An egg cutter needs a hinged frame that carries three crossed wires down through an egg. Datum: the frame's underside when shut (z 0) and the axis of the egg cradle (x 0, forward positive).

- Hinge axis: x −53, z 5. The pin is 4 mm on the far side and 4.4 mm on the near side, where a 4.3 mm knurl must pass.
- Lugs fit between y 7.5 and 14.1, both sides.
- It drops over a 60 mm round cradle and stops on a plate at z −0.4.
- A second frame closes above it at z 7.9, with a pad at x 53 reaching z 7.5. Over the lugs its underside is hollowed up to z 9.5.
- The wires come strung on a 1 mm steel ring, radius 39.8–44.5 about x 5, top face at z 2. Four thread-forming M2 x 5 screws hold it at radius 42.15, at 45° and every 90°.
- Wire anchors reach in to radius 37.5 and up to z 5. The frame must press the 0.3 mm wires from z 3 to z 2.5.
- Thumb: 25 N at the front.
- Wet use; 200,000 a year.

Lugs, screw bosses and a wire-pressing edge all belong to one thin frame, so I die-cast it in zinc and chrome it against water. The casting parts at z 5, the height of the hinge axis, so the lugs draft both ways from the bore.

The window is 72 mm across. Its collar ends in a rounded lip at z 2.65, which bears on the wires and pushes them down the required 0.5 mm without a sharp edge. The top is flat at z 7.5 to receive the other frame. With a 1.6 mm wall the ceiling is at 5.9, clear of the anchors.

The rim runs out to x 59 for the thumb. Two 2 mm pegs under the front, 0.4 mm high, meet the plate, so the frame always stops there. Four blind bosses take the screws, tied to the collar by webs.

The lugs are 6.2 mm wide, with 0.2 mm of play at each face. They round over at z 9, above the flat top, and stay 0.5 mm below the hollow in the other frame. Their bores are 4.1 mm on the far side and 4.5 mm on the near side.

The part in CadQuery (millimetres):

```python
"""Wedging frame."""

from math import cos, radians, sin, sqrt, tan
import cadquery as cq

WEDGER_OVAL = (59, 47.5, 80, 8, -48.5)
FRAME_CORNER_R = 3
HINGE_X, HINGE_Z = -53, 9.4
KNUCKLE_R = 4
KNUCKLE_HALF = 7.5
LUG_W = 6.2
LUG_GAP = 0.2
PIN_L = 40
LUG_BORE_D = 4.1
NEAR_BORE_D = 4.5
PLATE_H = 4
FRAME_WALL, FRAME_DRAFT, ROOT_R = 1.6, 2, 0.8
WEDGER_H, LEDGE_W, SHOULDER_ANGLE, WEDGER_EDGE_R, WEDGER_INSIDE_R = 7.5, 0.8, 20, 0.8, 2
SLICER_H = 9.5
STANDOFF = 0.4
WEDGER_Z = PLATE_H + STANDOFF
WEDGER_X, WINDOW_R, SCREW_ANGLES = 5, 36, (45, -45)
RING_OUT_R = 44.5
RING_SEAT = 2
RING_BACK = 3.8  # a ring stands back from its window, so that water and a cleaning brush pass between it and the collar
EYE_R = 1
BOSS_D = 4.2
PILOT_D = 1.88
PILOT_FLOOR_D = 1.74
PILOT_DEPTH = 4.7
PEG_R, PEG_ANGLE, PEG_D = 37.8, 25, 2  # pegs that stop the wedging frame on the plate
WEB_T, WEB_Z = 1.4, 3.5
WIRE_D = 0.3
LIP_W, LIP_R, LIP_PRESS = 1.2, 0.5, 0.5
COLLAR_Z = RING_SEAT + EYE_R - LIP_PRESS + WIRE_D / 2


def polar(radius, angle, z=0):
    return cq.Vector(radius * cos(radians(angle)), radius * sin(radians(angle)), z)


SCREW_PLACES = [polar((WINDOW_R + RING_BACK + RING_OUT_R) / 2, angle + turn) for turn in (0, 180) for angle in SCREW_ANGLES]
PEGS = [polar(PEG_R, a) for a in (PEG_ANGLE, -PEG_ANGLE)]
WEDGER_LUG_Y = KNUCKLE_HALF + LUG_GAP + LUG_W / 2


def frame_outline(sizes, inset, corner_r, z):
    """An egg-shaped outline: a round tip, two flanks and a straight back with round corners."""
    tip, half, flank_r, flank_x, back = sizes
    flank = cq.Vector(flank_x, half - flank_r)
    tip_x = (flank.Length**2 - (flank_r - tip) ** 2) / (2 * (flank_r - tip + flank_x))
    flank_r, back = flank_r - inset, back + inset
    blend = flank + (cq.Vector(tip_x, 0) - flank).normalized() * flank_r
    corner_x = back + corner_r
    corner = cq.Vector(corner_x, flank.y + sqrt((flank_r - corner_r) ** 2 - (corner_x - flank_x) ** 2))
    outward = (corner - flank).normalized()
    bend = flank + outward * flank_r
    knee = corner + (outward + cq.Vector(-1, 0)).normalized() * corner_r
    return (
        cq.Workplane("XY", origin=(0, 0, z))
        .moveTo(back, -corner.y)
        .threePointArc((knee.x, -knee.y), (bend.x, -bend.y))
        .threePointArc((flank_x, inset - half), (blend.x, -blend.y))
        .threePointArc((tip - inset, 0), (blend.x, blend.y))
        .threePointArc((flank_x, half - inset), (bend.x, bend.y))
        .threePointArc((knee.x, knee.y), (back, corner.y))
        .close()
        .val()
    )


def drafted(sizes, inset, z, height, angle):
    """A frame outline at z, carried up or down, with sides that lean in."""
    lean = abs(height) * tan(radians(angle))
    corner_r = FRAME_CORNER_R - inset / 2
    start = frame_outline(sizes, inset, corner_r, z)
    end = frame_outline(sizes, inset + lean, corner_r - lean, z + height)
    return cq.Workplane(obj=cq.Solid.makeLoft([start, end], True))


def lugs(profile, y, parting):
    """Two hinge lugs of one side profile, drafted both ways from the parting."""
    return (
        cq.Workplane("XY", origin=(0, 0, parting))
        .pushPoints([(HINGE_X, y), (HINGE_X, -y)])
        .rect(6 * KNUCKLE_R, LUG_W)
        .extrude(SLICER_H, both=True, taper=FRAME_DRAFT / 2)
        .intersect(profile)
    )


def turned(points, *corners):
    """A section turned about the Z axis, with some of its corners rounded."""
    section = cq.Sketch().polygon(points + points[:1])
    for corner, r in corners:
        section = section.vertices(cq.selectors.NearestToPointSelector((*corner, 0))).fillet(r).reset()
    return cq.Workplane("XZ").placeSketch(section).revolve(360, (0, 0, 0), (0, 1, 0))


def ring_room(shell_room, ceiling):
    """The room under a frame, less the collar, screw bosses and pegs that stand in it"""
    spread = SLICER_H * tan(radians(FRAME_DRAFT))
    lip, root = (WINDOW_R + LIP_W, COLLAR_Z), (WINDOW_R + FRAME_WALL, ceiling - ROOT_R / 2)
    slope = polar(FRAME_WALL * 2, 20)
    collar = turned(
        [(0, COLLAR_Z), lip, root, (root[0] + slope.x, root[1] + slope.y), (0, SLICER_H)],
        (root, ROOT_R),
        (lip, LIP_R),
    )
    room = shell_room.translate((-WEDGER_X, 0, 0)).cut(collar)
    for place, z, r in [(p, RING_SEAT, BOSS_D / 2) for p in SCREW_PLACES] + [(p, 0, PEG_D / 2) for p in PEGS]:
        room = room.cut(cq.Workplane(obj=cq.Solid.makeCone(r, r + spread, SLICER_H, pnt=place + cq.Vector(0, 0, z))))
    for place in SCREW_PLACES:  # webs tie the bosses to the collar
        length = place.Length - WINDOW_R
        web = (
            cq.Workplane(cq.Plane(place + cq.Vector(0, 0, WEB_Z), place, cq.Vector(0, 0, 1)))
            .center(-length / 2, 0)
            .rect(length, WEB_T)
            .extrude(SLICER_H, taper=-FRAME_DRAFT)
        )
        room = room.cut(web)
    for place in SCREW_PLACES:
        pilot = cq.Solid.makeCone(PILOT_D / 2, PILOT_FLOOR_D / 2, PILOT_DEPTH, pnt=place + cq.Vector(0, 0, RING_SEAT))
        room = room.union(cq.Workplane(obj=pilot))
    return room.translate((WEDGER_X, 0, 0))


def window(top, edge_r):
    """The window, with a rounded upper edge and lip."""
    lip, mouth = (WINDOW_R, COLLAR_Z), (WINDOW_R + (top - COLLAR_Z) * tan(radians(FRAME_DRAFT)), top)
    opening = turned(
        [(0, 0), (WINDOW_R + LIP_W / 2, COLLAR_Z), lip, mouth, (RING_OUT_R, top), (RING_OUT_R, top + 1), (0, top + 1)],
        (mouth, edge_r),
        (lip, LIP_R),
    )
    return opening.translate((WEDGER_X, 0, 0))


drilled = True

axis_z, back = HINGE_Z - WEDGER_Z, WEDGER_OVAL[-1]
lug = (
    cq.Workplane("XZ")
    .polyline([(HINGE_X - 1, axis_z - KNUCKLE_R + 0.3), (back + 0.5, 0), (back + 3, 0), (back + 3, WEDGER_H), (HINGE_X, WEDGER_H)])
    .close()
    .extrude(PIN_L, both=True)
    .union(cq.Workplane("XZ").center(HINGE_X, axis_z).circle(KNUCKLE_R).extrude(PIN_L, both=True))
)
inside = (
    drafted(WEDGER_OVAL, FRAME_WALL, 0, WEDGER_H - FRAME_WALL, FRAME_DRAFT)
    .faces(">Z")
    .edges()
    .fillet(WEDGER_INSIDE_R)
)

# Turned-down edge, then a narrow ledge and the flat top
shoulder = (
    drafted(WEDGER_OVAL, LEDGE_W, axis_z, WEDGER_H - axis_z, SHOULDER_ANGLE)
    .faces(">Z")
    .edges()
    .fillet(WEDGER_EDGE_R)
)
frame = (
    drafted(WEDGER_OVAL, 0, axis_z, -axis_z, FRAME_DRAFT / 2)
    .union(shoulder)
    .union(lugs(lug, WEDGER_LUG_Y, axis_z))
    .cut(ring_room(inside, WEDGER_H - FRAME_WALL))
    .cut(window(WEDGER_H, WEDGER_EDGE_R))
)
for p in PEGS:
    peg = cq.Solid.makeCone(PEG_D / 2 - 0.05, PEG_D / 2, STANDOFF, pnt=p + cq.Vector(WEDGER_X, 0, -STANDOFF))
    frame = frame.union(cq.Workplane(obj=peg))
if drilled:
    hinge = cq.Workplane("XZ", origin=(HINGE_X, 0, axis_z))
    frame = frame.cut(hinge.circle(LUG_BORE_D / 2).extrude(PIN_L, both=True))
    frame = frame.cut(hinge.circle(NEAR_BORE_D / 2).extrude(PIN_L))

result = frame
```
